Air is sucked through the fins of a processor cooler by a blower on top. A cover must close the fins into ducts, open at both short ends, and carry the blower.

Datum: middle of the base plate's top face, x across, y along.
- Fin tops at z = 6.5, over a width of 76 mm, but cut down to z = 4 under the blower screws; the base plate is 77.8 mm wide.
- Blower inlet: 50 mm in diameter at (2, 0.5).
- Blower screws at (35.1, 22.0), (14.5, -40.2), (-33.0, -24.5) and (-35.4, 29.7). They go into bought solder-in nuts, with a 3.5 mm spigot and a 5.1 mm shoulder.
- Nuts with 7.8 mm flanges at (±34.3, 0) reach z = 6.8, and rise 4 mm when loosened with the blower off.
- Corner nuts on 8 mm washers at (-33.5, -48) and (33.5, 48), and guide posts near the other corners, stay open from above.
- Room: 80 x 110 mm.
- 30,000 a year.

One sheet part can be both duct and blower mount. It is 0.5 mm mild steel, folded in a progressive die, then nickel plated so that it takes solder and doesn't rust.

The top is soldered to the fins. Two skirts, 79 mm apart outside, reach 2 mm below the base plate's top face and close the sides. Toward the ends the top narrows to 56 mm, which leaves the four corners open for nuts, posts and driver.

Holes of 9 mm let the middle nuts rise and a driver reach them. Each ends 38.8 mm out, inside the bend, so the cut runs on through the bend.

Two of the blower screws also stand close to the bends. There a window is cut through the bend around a flat tab, which reaches 38.4 mm out and gives the screw a level seat. The nuts' spigots sit in 3.6 mm holes with the shoulders below, so a screw's pull presses the shoulder against the steel and doesn't load the solder.

The model, in OpenSCAD:

```openscad
// Shroud.

$fn = 96;
EPS = 0.01;

LENGTH = 108;
WIDTH = 79;
MIDDLE_NUTS = [[-34.3, 0], [34.3, 0]]; // on the processor socket's two loading studs, under the blower
FIN_H = 6.5;
SHROUD_T = 0.5;
SHROUD_BEND = 0.5;
SHROUD_R = 1.5;
SHROUD_Z = FIN_H + SHROUD_T;
NOSE_W = 56;
SKIRT_L = 80.6;
SKIRT_Z = -2;
SKIRT_NOTCH_Z = -0.3;
SKIRT_NOTCH_MIDDLE = 19;
SKIRT_NOTCH_END = 3.5;
TAB_W = 6.5;
TAB_GAP = 0.8;
TAB_ROOT = 37;
TAB_WINDOW_Z = 4;
TAB_TIP = 38.4; // stops short of the skirt's bend
ACCESS_D = 9;
ACCESS_SLOT = 4.5;
ACCESS_Z = 5.5;
INLET_D = 50;
SPIGOT_HOLE = 3.6;
HUB = [2, 0.5];
EARS = [[33, 39.5], [-73, 42.6], [-144.5, 43], [142, 47.5]];

function polar(angle, radius) = radius * [cos(angle), sin(angle)];

EAR_AT = [for (ear = EARS) polar(ear[0], ear[1])];
SCREWS = [for (ear = EAR_AT) HUB + ear];
TABS = [SCREWS[0], SCREWS[3]];

// a box that stands on z = 0, centred in x and y
module floor_box(size) {
    translate([-size[0] / 2, -size[1] / 2, 0]) cube(size);
}

// cross-section with its two upper corners rounded
module arch(width, bottom, top, r) {
    hull() {
        translate([-width / 2, bottom]) square([width, top - r - bottom]);
        for (side = [-1, 1])
            translate([side * (width / 2 - r), top - r]) circle(r);
    }
}

module bent_sheet() {
    rotate([90, 0, 0])
        linear_extrude(LENGTH + 2, center = true)
            difference() {
                arch(WIDTH, SKIRT_Z, SHROUD_Z, SHROUD_BEND + SHROUD_T);
                arch(WIDTH - 2 * SHROUD_T, SKIRT_Z - 1, FIN_H, SHROUD_BEND);
            }
}

module plan() {
    difference() {
        offset(r = -SHROUD_R) offset(delta = SHROUD_R) union() {
            square([WIDTH + 2, SKIRT_L], center = true);
            offset(r = SHROUD_R) offset(delta = -SHROUD_R)
                square([NOSE_W, LENGTH], center = true);
        }
        translate(HUB) circle(d = INLET_D, $fn = 360);
    }
}

module skirt_notches() {
    for (notch = [
        [0, SKIRT_NOTCH_MIDDLE],
        [-SKIRT_L / 2, 2 * SKIRT_NOTCH_END],
        [SKIRT_L / 2, 2 * SKIRT_NOTCH_END]
    ])
        translate([0, notch[0], SKIRT_NOTCH_Z - SHROUD_Z])
            floor_box([WIDTH + 2 * EPS, notch[1], SHROUD_Z]);
}

// the driver's way to the middle nuts, cut on through the bend
module nut_access() {
    for (nut = MIDDLE_NUTS) {
        translate([nut[0], nut[1], ACCESS_Z])
            cylinder(d = ACCESS_D, h = SHROUD_Z);
        translate([sign(nut[0]) * WIDTH / 2, nut[1], ACCESS_Z])
            floor_box([ACCESS_D, ACCESS_SLOT, SHROUD_Z]);
    }
}

module tab_windows() {
    for (tab = TABS)
        translate([sign(tab[0]) * WIDTH / 2, tab[1], TAB_WINDOW_Z])
            floor_box([WIDTH - 2 * TAB_ROOT, TAB_W + 2 * TAB_GAP, SHROUD_Z]);
}

module tabs() {
    for (tab = TABS)
        translate([sign(tab[0]) * TAB_ROOT, tab[1], FIN_H])
            floor_box([2 * (TAB_TIP - TAB_ROOT), TAB_W, SHROUD_T]);
}

module shroud() {
    difference() {
        union() {
            difference() {
                intersection() {
                    bent_sheet();
                    linear_extrude(4 * SHROUD_Z, center = true) plan();
                }
                skirt_notches();
                nut_access();
                tab_windows();
            }
            tabs(); // a U-shaped slot leaves a flat tab under each outermost ear
        }
        for (screw = SCREWS)
            translate([screw[0], screw[1], FIN_H - EPS])
                cylinder(d = SPIGOT_HOLE, h = SHROUD_T + 2 * EPS);
    }
}

shroud();
```
